Turning this ring sets a mower's cutting height.
- Datum: the flat seat it turns on; heights run up from there.
- Inside it: a fixed upright sleeve, 84 mm across at the seat and slightly slimmer above, with a 1.5 mm fillet at its foot.
- Follower: a round spout, 10 mm across, that points outward from the cutter deck through a slot in the sleeve. It only moves up and down; its axis must travel from 8 to 38 mm in less than one turn, with a firm stop at each end.
- Above: a hood on the hand knob's shaft, which turns in a squeezed O-ring. The hood comes down over this ring, must turn it, and has a ramp 10.5 mm above this ring's own.
- Room: 95 mm across.
- Loads: 12 N of deck weight, 1 N m by hand. The height must stay put. Greased, some damp.
- 20,000 needed yearly.

The spout needs 30 mm of lift. A helix with 36 mm lead gives that in 300° and leaves the rest of the circle for stops. Its slope is 36 / (2π × 44) = 0.13. The deck can push back with no more than 12 × 36 / 2π = 69 N mm, so friction has little to hold. Ramp and seat, both greased, may not do it alone; the O-ring's drag on the knob's shaft adds to theirs.

Acetal slides well, and the open-topped ramp moulds without slides: the hood supplies the upper guide. At its lowest the ramp still has about 2.2 mm of ring under it.

Between the ramp's ends one tall block remains, up to 53 mm. Its flanks stop the spout at both ends, and the hood fits over it to turn the ring.

The wall is 4 mm near the foot and 2.5 mm at the top. Near the foot it runs about 0.4 mm clear of the sleeve, higher up more, and a chamfer clears the sleeve's fillet.

CAD program (FreeCAD, mm):

```python
"""Height cam. The lower half of a barrel cam: the deck's spout rides on its ramp.

The origin lies on the floor under the cutter; the seat that the ring turns on is at z = 107.
"""

import math
import FreeCAD as App
import Part
from FreeCAD import Vector

LIFT = 15
SPOUT_Z = 130
SPOUT_D = 10
GUIDE_Z = 104
GUIDE_FLANGE = 3
GUIDE_R = 42
GUIDE_CORNER = 1.5
CAM_LEAD = 36
CAM_R = 46.3
CAM_DOG = 160
KNOB_TURN = 360 * LIFT / CAM_LEAD


def tan(degrees):
    return math.tan(math.radians(degrees))


def outline(points):
    """A face with corners (x, z) on the XZ plane."""
    corners = [Vector(x, 0, z) for x, z in points]
    return Part.Face(Part.makePolygon(corners + corners[:1]))


def ramp(middle, low, high, turn):
    """A right-handed helical bar through the cam's wall, centred on the spout, from low to high about its middle."""
    steps = [-turn + k * turn / 12 for k in range(25)]
    corners = [(GUIDE_R - 2, low), (CAM_R + 2, low), (CAM_R + 2, high), (GUIDE_R - 2, high)]
    sections = []
    for t in steps:
        points = [Vector(0, r, middle + z + CAM_LEAD * t / 360) for r, z in corners]
        section = Part.makePolygon(points + points[:1])
        section.rotate(Vector(0, 0, 0), Vector(0, 0, 1), t)
        sections.append(section)
    return Part.makeLoft(sections, True, False)


SLOT_HALF = SPOUT_D / 2 * math.hypot(1, CAM_LEAD / (2 * math.pi * GUIDE_R)) + 0.05  # upright, from the spout's axis to a ramp
CAM_Z = GUIDE_Z + GUIDE_FLANGE


def dog():
    """The cam's tall part, between the ends of its ramp; the spout stops on its flanks."""
    half = 180 - KNOB_TURN
    low, high = CAM_Z - 1, CAM_DOG + 1
    # each flank leans inward by 0.6 degrees from its place at CAM_Z
    foot, head = [SPOUT_D / 2 + 0.1 + (z - CAM_Z) * tan(0.6) for z in (low, high)]
    flanks = []
    for side in (-1, 1):
        flank = outline([(side * foot, low), (side * head, high), (side * 62, high), (side * 62, low)]).extrude(Vector(0, -62, 0))
        flank.rotate(Vector(0, 0, 0), Vector(0, 0, 1), -side * half)
        flanks.append(flank)
    return flanks[0].common(flanks[1])


cam = outline([
    (GUIDE_R + 0.4, CAM_Z + 1),
    (GUIDE_R + GUIDE_CORNER, CAM_Z),
    (CAM_R + 0.1, CAM_Z),
    (CAM_R - 0.7, CAM_DOG),
    (GUIDE_R + 1.1, CAM_DOG),
]).revolve(Vector(0, 0, 0), Vector(0, 0, 1), 360)  # its chamfer clears the guide's fillet
cam = cam.cut(ramp(SPOUT_Z, -SLOT_HALF, 55, KNOB_TURN + 14).cut(dog()))

result = cam
Part.show(result)
```
